Three pockets, 18 mm wide, are bored into the top of a gripper's aluminium housing for the springs of an ejector that customers may add later. Each needs a closure that keeps a spring in and lets the ejector's rod, a little under 16 mm, pass through.

Take the pocket's centre as datum. Two M5 threads lie 20 mm to each side of it, with their mouths 4 mm below the housing's top face. The housing will be recessed to your outline down to that depth. Nothing may stand above the top face, since work and fingers pass over it. Expect coolant mist and knocks. The yearly need is 600.

The threads begin 4 mm down and the top must be flush, so the plate is 4 mm thick. That also takes the whole 2.8 mm head of a countersunk M5 screw, in a countersink 10.6 mm across.

A 16 mm hole passes the rod and leaves a 1 mm ledge all round over the 18 mm pocket to hold the spring. The plate is 60 by 26 mm, which puts 10 mm of metal beyond each screw's centre. The two corners toward the gripper's axis are clipped, and all corners are R4, which a milling cutter can follow in the housing's recess.

Stainless 304 stands the mist and the knocks without paint or plating. Outline and middle hole are laser-cut together; the screw holes are drilled and countersunk in a jig.

CAD program (CadQuery, mm):

```python
"""Oblong plate."""

from math import radians, tan
import cadquery as cq

PLATE_L = 60
PLATE_W = 26
PLATE_R = 4
PLATE_CLIP, PLATE_CLIP_ANGLE = 11, 30
PLATE_BORE, PLATE_SCREW_SIDE, PLATE_SINK = 16, 20, 10.6
PLATE_T = 4
PLATE_HOLE = 5.5


def plate_outline():
    """An oblong plate, long along y, its two corners toward the gripper's axis clipped."""
    x, y, clip = PLATE_W / 2, PLATE_L / 2, PLATE_CLIP * tan(radians(PLATE_CLIP_ANGLE))
    return (
        cq.Sketch()
        .polygon([
            (x, -y), (x, y), (clip - x, y), (-x, y - PLATE_CLIP),
            (-x, PLATE_CLIP - y), (clip - x, -y), (x, -y),
        ])
        .vertices()
        .fillet(PLATE_R)
    )


plate = (
    cq.Workplane("XY")
    .placeSketch(plate_outline())
    .extrude(PLATE_T)
    .faces(">Z")
    .workplane(origin=(0, 0, PLATE_T))
    .hole(PLATE_BORE)
    .pushPoints([(0, -PLATE_SCREW_SIDE), (0, PLATE_SCREW_SIDE)])
    .cskHole(PLATE_HOLE, PLATE_SINK, 90)
)

result = plate
```
